The frame of a small slide bolts to a flat machine bed and keeps rails and end blocks in line. Heights are from the bed, widths from the centre line.
- Two rails, 9 mm wide, 23 mm apart, seated at 5.5 mm; seven M3 screws each at 20 mm pitch, centred 1 mm past the base's middle, away from the motor. One is located, the other aligned to it.
- Runner blocks pass at 7.5 mm, out to 21.5 mm; the carriage body is 46.6 mm wide, its wings pass at 40 mm.
- End blocks 143 mm apart: M3 at ±27 mm, heights 5.5 and 25.5 mm. At the motor end, also 3 mm dowels at ±27.5 mm, height 15.5 mm.
- M4 bed screws from above or below; repeatable position.
- Load: 30 kg, and 1,070 N peak thrust at 33 mm.
- Side strips: one M3 a side, 31.5 mm up, 0.5 mm from the base's middle toward the motor.
- At most 70 mm wide and 0.4 kg.
- Dry indoor use; 600 a year.

The same channel shape runs the whole length, so I extrude it in 6063-T6: 62 mm wide, 39 mm high, about 0.3 kg. The inside is 48 mm wide and leaves the carriage 0.7 mm on each side. The 7 mm walls take the M3 end screws, the dowels and eight M4 threads from below.

An extruded surface is not true enough for rails. The underside is milled first, then the seats and a rib 1.2 mm high from it. The rib touches one rail and stays 0.3 mm off the other, which leaves room to align it.

Six counterbores take M4 screws from above. They leave 3 mm of floor, so the 4 mm heads end at 7 mm, just under the runner blocks. Two 4 mm reamed holes on the centre line, 100 mm apart, restore the position on the bed. One bed pin must be round and the other a diamond pin, relieved along the centre line: two round pins would jam if the pitches of bed and base differed by 0.03 mm.

CAD program (CadQuery, mm):

```python
"""Base."""

import math
import cadquery as cq

THREADS = {2.5: (0.45, 2.05, 2.9, 5), 3: (0.5, 2.5, 3.4, 6), 4: (0.7, 3.3, 4.5, 7.5)}
RUN_OUT = 3  # pitches drilled beyond a blind thread
DRILL_POINT = 140
MOUTH = 0.3  # lead-in of holes
DOWEL_D = 3
DOWEL_DEEP, DOWEL_PRESS = 6, 0.02  # pressed to the end of a hole that is reamed undersize
REAM_STOCK, REAM_RUN_OUT = 0.1, 0.8  # the drill before a reamer is so much smaller, and goes so much deeper
BASE_L, BASE_W, BASE_H = 143, 62, 39
BASE_WALL, BASE_FLOOR, BASE_FILLET, BASE_CORNER = 7, 4.5, 1.5, 0.5
BASE_STOCK, BASE_HEEL = 0.5, 1  # milled off the underside; lower corners as extruded
SEAT_Z, SEAT_OUT = 5.5, 18.5  # rail seats: height, outer edge
RIB_Z = 6.7  # datum rib between the rails
FLOAT = 0.3  # room beside the second rail, for aligning
FOOT_PITCH, FOOT_ROWS, FOOT_COUNT, FOOT_DEEP = 35, 55, 4, 8  # M4, for screws from below
BOLT_PITCH, BOLT_ROWS, BOLT_COUNT, BOLT_GRIP = 50, 40, 3, 3  # counterbores for ISO 4762 M4 from above, with the cover slid out
LOCATE_D, LOCATE_PITCH = 4, 100  # two holes H7 for the machine's dowels, in line with the rails' datum
END_SCREW_Y = 27
END_SCREW_ZS = (5.5, 25.5)
END_SCREW_DEEP = 10.5
END_DOWEL_Y, END_DOWEL_Z = 27.5, 15.5  # motor end only: the far block centres itself on the screw
RAIL_GAUGE = 23
RAIL_W = 9
RAIL_PITCH = 20
RAIL_HOLES = 7
RAIL_L, RAIL_FROM = 157, 6  # length, and start from the outer face of the motor end block; the rails run into both end blocks
END_T = 12  # each end support
COVER_L = BASE_L + 2 * END_T
END_PLATE_T = 2
STRIP_FROM, STRIP_TO = 1, COVER_L - END_PLATE_T
STRIP_L = STRIP_TO - STRIP_FROM
STRIP_SCREW_PITCH = 77
STRIP_SCREW_Z = 31.5
MIDDLE_X = COVER_L / 2
RAIL_X = RAIL_FROM + RAIL_L / 2
SIDES = (-1, 1)


def row(count, pitch, middle=0):
    return [middle + (i - (count - 1) / 2) * pitch for i in range(count)]


RAIL_YS = row(2, RAIL_GAUGE)
RAIL_SCREWS = [(x, y) for y in RAIL_YS for x in row(RAIL_HOLES, RAIL_PITCH, RAIL_X - MIDDLE_X)]  # x, y
FOOT_HOLES = [(x, y) for y in row(2, FOOT_ROWS) for x in row(FOOT_COUNT, FOOT_PITCH)]
BOLT_HOLES = [(x, y) for y in row(2, BOLT_ROWS) for x in row(BOLT_COUNT, BOLT_PITCH)]
LOCATE_HOLES = [(x, 0) for x in row(2, LOCATE_PITCH)]
STRIP_SCREW_XS = row(3, STRIP_SCREW_PITCH, STRIP_FROM + STRIP_L / 2)
END_SCREWS = [(s * END_SCREW_Y, z) for s in SIDES for z in END_SCREW_ZS]  # y, z
END_DOWELS = [(s * END_DOWEL_Y, END_DOWEL_Z) for s in SIDES]
PX = (1, 0, 0)
NX = (-1, 0, 0)
PY = (0, 1, 0)
PZ = (0, 0, 1)
NZ = (0, 0, -1)


def on(normal, level, points):
    """Places on the face at that level, z pointing along its normal; points give the two other coordinates."""
    k = [abs(v) for v in normal].index(1)
    return [cq.Plane((*p[:k], level, *p[k:]), PY if k == 0 else PX, normal).location for p in points]


def hole(body, places, d, depth):
    """A hole at each place, with its lead-in."""
    return body.pushPoints(places).cskHole(d, d + 2 * MOUTH, 90, depth)


def blind_hole(body, places, d, depth, drill_d, drill_depth):
    """A hole with its lead-in, and the deeper drilled hole with its point."""
    r, drill_r = d / 2, drill_d / 2
    point = drill_r / math.tan(math.radians(DRILL_POINT / 2))
    tool = (
        cq.Workplane("XZ")
        .polyline([
            (0, 0),
            (r + MOUTH, 0),
            (r, -MOUTH),
            (r, -depth),
            (drill_r, -depth),
            (drill_r, -drill_depth),
            (0, -drill_depth - point),
        ])
        .close()
        .revolve(360, (0, 0), (0, 1))
        .val()
    )
    return body.pushPoints(places).cutEach(lambda place: tool.moved(place), True)


def blind_thread(body, places, size, depth):
    pitch, core = THREADS[size][:2]
    return blind_hole(body, places, size, depth, core, depth + RUN_OUT * pitch)


def blind_reamed_hole(body, places, d, depth):
    return blind_hole(body, places, d, depth, round(d - REAM_STOCK, 1), depth + REAM_RUN_OUT)


def near(a, b):
    return abs(a - b) < 1e-3


def channel():
    """The channel, with the stock milled off the underside."""
    outside, inside, datum = BASE_W / 2, BASE_W / 2 - BASE_WALL, (RAIL_GAUGE - RAIL_W) / 2
    stock = cq.Workplane("XY", origin=(0, 0, -BASE_STOCK)).box(
        BASE_L, BASE_W, BASE_STOCK, centered=(True, True, False)
    )
    return (
        cq.Workplane("YZ")
        .polyline([
            (-outside, -BASE_STOCK),
            (outside, -BASE_STOCK),
            (outside, BASE_H),
            (inside, BASE_H),
            (inside, BASE_FLOOR),
            (SEAT_OUT, BASE_FLOOR),
            (SEAT_OUT, SEAT_Z),
            (datum - FLOAT, SEAT_Z),
            (datum - FLOAT, RIB_Z),
            (-datum, RIB_Z),
            (-datum, SEAT_Z),
            (-SEAT_OUT, SEAT_Z),
            (-SEAT_OUT, BASE_FLOOR),
            (-inside, BASE_FLOOR),
            (-inside, BASE_H),
            (-outside, BASE_H),
        ])
        .close()
        .extrude(BASE_L / 2, both=True)
        .edges("|X")
        .filter(lambda e: near(abs(e.Center().y), inside) and near(e.Center().z, BASE_FLOOR))
        .fillet(BASE_FILLET)
        .edges("|X and >Z")
        .fillet(BASE_CORNER)
        .edges("|X and <Z")
        .fillet(BASE_HEEL)
        .cut(stock)
    )


base = cq.Workplane("XY", obj=channel().val())
base = hole(base, on(PZ, SEAT_Z, RAIL_SCREWS), 3, SEAT_Z)
base = blind_thread(base, on(NZ, 0, FOOT_HOLES), 4, FOOT_DEEP)
clear, bore = THREADS[4][2:]
base = hole(base, on(NZ, 0, BOLT_HOLES), clear, RIB_Z)
base = base.pushPoints(on(PZ, RIB_Z, BOLT_HOLES)).hole(bore, RIB_Z - BOLT_GRIP)
base = hole(base, on(NZ, 0, LOCATE_HOLES), LOCATE_D, RIB_Z)
base = blind_reamed_hole(base, on(NX, -BASE_L / 2, END_DOWELS), DOWEL_D - DOWEL_PRESS, DOWEL_DEEP)
for s in SIDES:
    base = blind_thread(base, on((s, 0, 0), s * BASE_L / 2, END_SCREWS), 3, END_SCREW_DEEP)
    strip_screw = (STRIP_SCREW_XS[1] - MIDDLE_X, STRIP_SCREW_Z)
    base = hole(base, on((0, s, 0), s * BASE_W / 2, [strip_screw]), 3, BASE_WALL)

result = base
```
